Please design the first gear of a four-stage reducer, the one on the motor's shaft. It runs at up to 15,500 rpm both ways and carries 0.0036 N m when the motor stalls.

Heights are from the motor's front face. The shaft is 1.5 mm in diameter and ends at 3.4 mm; a knurl 1.51 mm across and 1.5 mm long is centred at 2.4 mm. The motor's boss ends at 1.0 mm, and there is a roof at 3.8 mm. The motor goes in with the gear already on, through a 4.4 mm hole.

The mating wheel has 55 teeth of module 0.3, 20° pressure angle and profile shift -0.4, on centres of 9.75 mm. It is 1.2 mm wide and floats between 1.75 and 3.25 mm. The stage must give 5.5:1. Light grease, 20,000 a year.

The ratio and the mate fix ten teeth of module 0.3. So few would be undercut, so I shift the profile by +0.4, which also matches the wheel's -0.4 and keeps the centres at 9.75 mm. The tips are then 3.84 mm across and pass the 4.4 mm hole.

The load is small: 0.0036 N m / 1.5 mm = 2.4 N at the teeth. Free-cutting brass C360 is enough; it is turned from bar, reamed and hobbed.

The bore is reamed to 1.5 mm, so the knurl is 0.01 mm tight and no key or adhesive is needed. About 0.5 mm of rim remains between bore and tooth roots.

The gear is 2 mm wide and ends flush with the shaft, from 1.4 to 3.4 mm. With 0.1 mm chamfers, full teeth still cover the wheel at both ends of its float. It clears the boss and the roof by 0.4 mm each.

CAD program (OpenSCAD, mm):

```openscad
// Motor pinion; z = 0 is its lower end, 1.4 mm above the motor's front face.

$fn = 96;
eps = 0.01;

// Involute spur teeth; backlash is what the tooth is thinned by on its pitch circle.
tooth_module = 0.3;
count = 10;
shift = 0.4;
backlash = 0.01;
pressure_angle = 20;

pitch_d = tooth_module * count;
tip_d = tooth_module * (count + 2 + 2 * shift);
root_d = tooth_module * (count - 2.5 + 2 * shift);

motor_pinion_w = 2;
edge_break = 0.1;
motor_shaft_d = 1.5;

base_r = pitch_d / 2 * cos(pressure_angle);
thickness = tooth_module * (PI / 2 + 2 * shift * tan(pressure_angle)) - backlash;

// Involute function, in degrees.
function inv(a) = tan(a) * 180 / PI - a;

// Point at radius r on one side of a gap that is centred on +x.
function flank(r, side) =
    let (
        roll = acos(min(base_r / r, 1)),
        half_gap = 180 / count - thickness / pitch_d * 180 / PI - inv(pressure_angle) + inv(roll)
    )
    [r * cos(half_gap), side * r * sin(half_gap)];

// Points of the arc from a through b to c, shorter than a half circle.
function arc(a, b, c, steps = 12) =
    let (
        u = b - a,
        v = c - a,
        centre = a + [v[1] * (u * u) - u[1] * (v * v), u[0] * (v * v) - v[0] * (u * u)] / (2 * cross(u, v)),
        p = a - centre,
        q = c - centre,
        start = atan2(p[1], p[0]),
        sweep = atan2(cross(p, q), p * q)
    )
    [for (i = [0 : steps])
        let (t = start + sweep * i / steps)
        centre + norm(p) * [cos(t), sin(t)]];

// All gaps between the teeth; a tooth is centred on +x.
module tooth_gaps() {
    root_r = root_d / 2;
    tip_r = tip_d / 2 + 0.01;
    start_r = max(base_r, root_r);
    mid_r = (start_r + tip_r) / 2;

    for (i = [0 : count - 1])
        rotate((i + 0.5) * 360 / count)
            polygon(concat(
                arc(flank(root_r, -1), [root_r, 0], flank(root_r, 1)),
                arc(flank(start_r, 1), flank(mid_r, 1), flank(tip_r, 1)),
                [[tip_r + tooth_module, 0]],
                arc(flank(tip_r, -1), flank(mid_r, -1), flank(start_r, -1))
            ));
}

// Bored blank with broken edges; the bore is countersunk at its lower end.
module blank() {
    rotate_extrude()
        polygon([
            [motor_shaft_d / 2 + edge_break, 0],
            [tip_d / 2 - edge_break, 0],
            [tip_d / 2, edge_break],
            [tip_d / 2, motor_pinion_w - edge_break],
            [tip_d / 2 - edge_break, motor_pinion_w],
            [motor_shaft_d / 2, motor_pinion_w],
            [motor_shaft_d / 2, edge_break]
        ]);
}

difference() {
    blank();
    translate([0, 0, -eps])
        linear_extrude(motor_pinion_w + 2 * eps)
            tooth_gaps();
}
```
